Each wheel bogie of our pallet crane is a narrow welded box. Its inner side is welded to the end of a cross-beam, while its outer side has no path of its own for its share of the wheel load. Design a piece inside the box, on the beam's centre line, that gives it one.

Across the box from its middle, and up from the floor:
- The side plates' inner faces are at 65 mm either way, from 140 to 360 mm up. The lid's underside is at 360.
- In the front bogies a drive chain runs lengthwise past this place, 40 to 60 mm from the middle on the inner side. Its lower run fills 157 to 171 mm, its upper run 329 to 343. The upper run is pressed down here by up to 50 mm as the chain wears.
- The outer side brings 22.5 kN: with a pallet held out at the side, one rail carries 45 kN, nearly all of it on the front bogie and half on each side plate.

Make it fit all four bogies of a machine; 160 a year.

The load has to cross 130 mm from the outer plate to the inner one, past a chain that runs through the same space. A full plate would block the chain, so this one is full height at the outer side and reaches the inner side with a tongue between the two runs.

The tongue spans 180 to 270 mm. That leaves 9 mm over the lower run and 59 mm under the upper one, of which chain wear takes up to 50. Beside the chain, the notches stop 32 mm from the middle, 8 mm clear of it.

It is laser-cut from 15 mm S355 and welded to both sides and the lid. At the inner plate the tongue alone sees 22.5 kN × 130 mm / 20,250 mm³ = 144 MPa, with the lid's help not counted. The notches' inner corners have a 12 mm radius, since the load turns there.

The rear bogies have no chain but take the same piece, which saves a second drawing.

The part in CadQuery (millimetres):

```python
"""Bogie web. Leads the outer side's load into the cross beam; its tongue, toward +x, reaches the inner side between the chain's runs."""

import cadquery as cq

BOGIE_W = 160
BOGIE_T = 15
BOGIE_LOW = 140
BOGIE_LID = 10
BASE_TOP = 370
BOGIE_WEB_NOTCH, BOGIE_WEB_TONGUE = 33, (180, 270)  # a web ties each bogie's sides in line with the cross beam; its notches clear the chain even with the upper run pressed fully down


top, half, (low, high) = BASE_TOP - BOGIE_LID, BOGIE_W / 2 - BOGIE_T, BOGIE_WEB_TONGUE
notch = half - BOGIE_WEB_NOTCH
plate = (
    cq.Workplane("XZ")
    .polyline([(-half, BOGIE_LOW), (notch, BOGIE_LOW), (notch, low), (half, low), (half, high), (notch, high), (notch, top), (-half, top)])
    .close()
    .extrude(BOGIE_T / 2, both=True)
    .edges(cq.selectors.BoxSelector((notch - 1, -1, low - 1), (notch + 1, 1, high + 1)))
    .fillet(12)
)

result = plate
```
